A robot's carriage rides on two flat rails. Four blocks under its plate, two at one end and two near the middle of its length, each hold three 80 mm cam rollers that grip the rail; this one fits two diagonally opposite places, 400 a year.

Datum: x from the block's outer end, y outward from its inner face, z down from the plate.
- Rail: 30 mm thick, top at z 91, edge at y -2.
- Upper roller axis at x 100, z 51, on a 30 mm stud; it brings up to 31 kN (estimate).
- Lower roller's collar at x 100, z 161, and the upright side roller's at x 207, y 38, its stud shoulder at z 87; both collars are 35 mm thick, 29 mm long and eccentric by 1.5 mm.
- Studs are 63 mm long, the last 32 mm threaded, with M30 nuts 24 mm thick; the socket needs 66 mm.
- Plate screws: M16 at x 35 and 155, y 20 and 60.
- Wiper on the outer end: M6 at y 38, z 85 and 135.
- Room: y to 88, z to 242. Brick dust.

Three roller axes in two directions have to agree with one rail, so I mill the block from solid C45 and ream all three bores in it.

It is 80 mm thick. Each stud clamps 38 mm of steel, which covers the 29 mm collar and leaves 25 mm for the nut. The upper stud's plain shank ends 31 mm in, where its thread starts, so it presses on its bore with 31,000 / (30 × 31) = 33 MPa on average, while its clamped shoulder and nut resist the tilting. Behind the grip, 66 mm pockets take nut and socket: 42 mm deep from the outer face for two rollers, 49 mm deep from the top for the side roller. The thinnest wall beside that top pocket is 5 mm.

The outline is stepped. Up to x 158 the block reaches down 216 mm to hold the lower roller. Beyond that it stops at 87 mm, so the side roller can turn underneath, at least 7.5 mm from the step's upright face and closer only at its 9 mm corner radius.

The M16 threads are 27 mm deep. Three 8.5 mm through holes take the milling fixture's screws.

CAD program (CadQuery, mm):

```python
"""Roller block left. Origin, x and y are the brief's, but z points up, so depths below the plate are negative. Only RAIL_TOP counts from the plate's upper face."""

import cadquery as cq

PITCH = {6: 1, 16: 2}


def tap(d, depth):
    """A blind thread with its core drill, from the origin down."""
    core = (d - PITCH[d]) / 2
    drill_depth = depth + 2.5 * PITCH[d]
    return (
        cq.Workplane("XZ")
        .polyline([(0, 0), (d / 2, 0), (d / 2, -depth), (core, -depth), (core, -drill_depth), (0, -drill_depth - 0.6 * core)])
        .close()
        .revolve(360, (0, 0, 0), (0, 1, 0))
    )


RAIL = (140, 30)
RAIL_TOP = -120
PLATE = 29
ROLLER_D = 80
ROLLER_GAP = 2
STUD_D = 30
ECCENTRIC_D = 35
STUD_GRIP, NUT_ROOM = 38, 66
BLOCK_THICK = 80
BLOCK_TAIL = -87
BLOCK = [(0, 0), (250, 0), (250, -65), (240, -82), (240, BLOCK_TAIL), (158, BLOCK_TAIL), (158, -216), (0, -216)]
RAIL_MID = RAIL_TOP - RAIL[1] / 2 + PLATE
UPPER_STUD = (100, RAIL_MID + (RAIL[1] + ROLLER_D) / 2)
LOWER_STUD = (100, RAIL_MID - (RAIL[1] + ROLLER_D) / 2)
SIDE_STUD = (207, ROLLER_D / 2 - ROLLER_GAP)
BLOCK_TAPS = [(35, 20), (35, 60), (155, 20), (155, 60)]
BLOCK_FIXING = [(45, -55), (45, -180), (154, -55)]  # for the milling fixture's screws
WIPER_HOLES = [(38, -85), (38, -135)]

block = (
    cq.Workplane("XZ")
    .polyline(BLOCK)
    .close()
    .extrude(-BLOCK_THICK)
    .edges("|Y")
    .edges("<Z")
    .fillet(30)
    .edges(cq.selectors.NearestToPointSelector((250, BLOCK_THICK / 2, -65)))
    .fillet(10)
    .edges(cq.selectors.NearestToPointSelector((158, BLOCK_THICK / 2, BLOCK_TAIL)))
    .fillet(9)
)

front = cq.Workplane("XZ")
back = cq.Workplane("XZ", origin=(0, BLOCK_THICK, 0))
top = cq.Workplane("XY")
tail = cq.Workplane("XY", origin=(0, 0, BLOCK_TAIL))

block = (
    block
    # nut pockets
    .copyWorkplane(back)
    .pushPoints([UPPER_STUD, LOWER_STUD])
    .circle(NUT_ROOM / 2)
    .cutBlind(BLOCK_THICK - STUD_GRIP)
    .copyWorkplane(top)
    .pushPoints([SIDE_STUD])
    .circle(NUT_ROOM / 2)
    .cutBlind(BLOCK_TAIL + STUD_GRIP)
    # reamed stud holes
    .copyWorkplane(front)
    .pushPoints([UPPER_STUD])
    .circle(STUD_D / 2)
    .cutBlind(-STUD_GRIP)
    .copyWorkplane(front)
    .pushPoints([LOWER_STUD])
    .circle(ECCENTRIC_D / 2)
    .cutBlind(-STUD_GRIP)
    .copyWorkplane(tail)
    .pushPoints([SIDE_STUD])
    .circle(ECCENTRIC_D / 2)
    .cutBlind(STUD_GRIP)
    # fixing holes
    .copyWorkplane(front)
    .pushPoints(BLOCK_FIXING)
    .circle(8.5 / 2)
    .cutBlind(-BLOCK_THICK)
)

for x, y in BLOCK_TAPS:
    block = block.cut(tap(16, 27).translate((x, y, 0)))

for y, z in WIPER_HOLES:
    block = block.cut(tap(6, 12).rotate((0, 0, 0), (0, 1, 0), -90).translate((0, y, z)))

result = block
```
